This conductor takes 32 A from a copper bar to a plug contact inside a busbar block. Take the bar's middle plane as y 0 and its top edge as z 0; the bar is 2 mm thick and 10 mm high. The joint must be on the bar's far face, at y −1. The contact, 5 mm wide and 2 mm thick, stands upright at y 14.3 to 16.3 with its tip at z 33.4, in a seat 5.6 × 2.6 mm. Between them is a walled lane 6.4 mm wide, with a support at y 6.7 to 8.2 up to z 11.8 and a ceiling at z 14.3 from y 8.7 to 10.4. A plug's fork slides over the tip and drags with 35 N either way. Each year 150,000 are needed, for dry cabinets.

A strip of one width, 5 × 2 mm, can be both conductor and contact: 32 A over 10 mm² is 3.2 A/mm². I part it from narrow half-hard ETP copper strip and crank it twice, with an inside radius of 2 mm, one thickness.

The foot reaches 8 mm down the bar's far face, giving a brazed lap of 5 × 8 mm. The level run lies at z 12 to 14, so it has 0.2 mm to the support below and 0.3 mm to the ceiling. When a plug goes on, the 35 N acts 7.1 mm beyond the support: 35 × 7.1 / 3.33 = 75 MPa, which half-hard copper bears. But until the run meets the support, or the ceiling when the plug comes off, the foot alone holds it, at up to 35 × 17.3 / 3.33 = 182 MPa. Brazing softens the copper there, so the strip may take a set; the support and the ceiling keep the run's travel to 0.2 mm down and 0.3 mm up.

At the tip, 20° bevels on both faces leave a 1 mm nose to spread the fork, and the corners are cut by 0.8 mm to enter the seat.

The part in CadQuery (millimetres):

```python
"""Short branch. A cranked strip: its foot is brazed on the bar, its run passes over the bar, and its blade stands in the seat.

The origin is on the foot's outer face, level with the underside of the run: y -3, z 12 from the bar's middle plane and top edge.
"""

from math import radians, tan
import cadquery as cq
from cadquery.selectors import NearestToPointSelector

PHASE_PITCH, FIRST_BAR_Y = 13, 105
BAR_Y = [FIRST_BAR_Y - phase * PHASE_PITCH for phase in range(3)]
COPPER_T = 2
BRANCH_W, BEND_R, BRAZE_Z, RUN_Z = 5, 2, 6, 26
BLADE_Y, BLADE_Z, BLADE_TAPER = 119.3, 47.4, 0.8
BEVEL = 0.5
BEVEL_ANGLE = 20
BEVEL_L = BEVEL / tan(radians(BEVEL_ANGLE))


def branch_run(phase):
    """From the foot, on the side of the bar away from the contact, to the blade."""
    return BLADE_Y - BAR_Y[phase] + 1.5 * COPPER_T


phase = 0

t, run, foot, tip = COPPER_T, branch_run(phase), BRAZE_Z - RUN_Z, BLADE_Z - RUN_Z
point = [(run + t, tip - BEVEL_L), (run + t - BEVEL, tip), (run + BEVEL, tip), (run, tip - BEVEL_L)]
branch = (
    cq.Workplane("YZ")
    .polyline([(0, foot), (t, foot), (t, 0), (run + t, 0), *point, (run, t), (0, t)])
    .close()
    .extrude(BRANCH_W / 2, both=True)
    .edges(NearestToPointSelector((0, t, 0)) + NearestToPointSelector((0, run, t)))
    .fillet(BEND_R)
    .edges(NearestToPointSelector((0, 0, t)) + NearestToPointSelector((0, run + t, 0)))
    .fillet(BEND_R + t)
    .faces(">Z")
    .edges("|Y")
    .chamfer(BLADE_TAPER)
)

result = branch
```
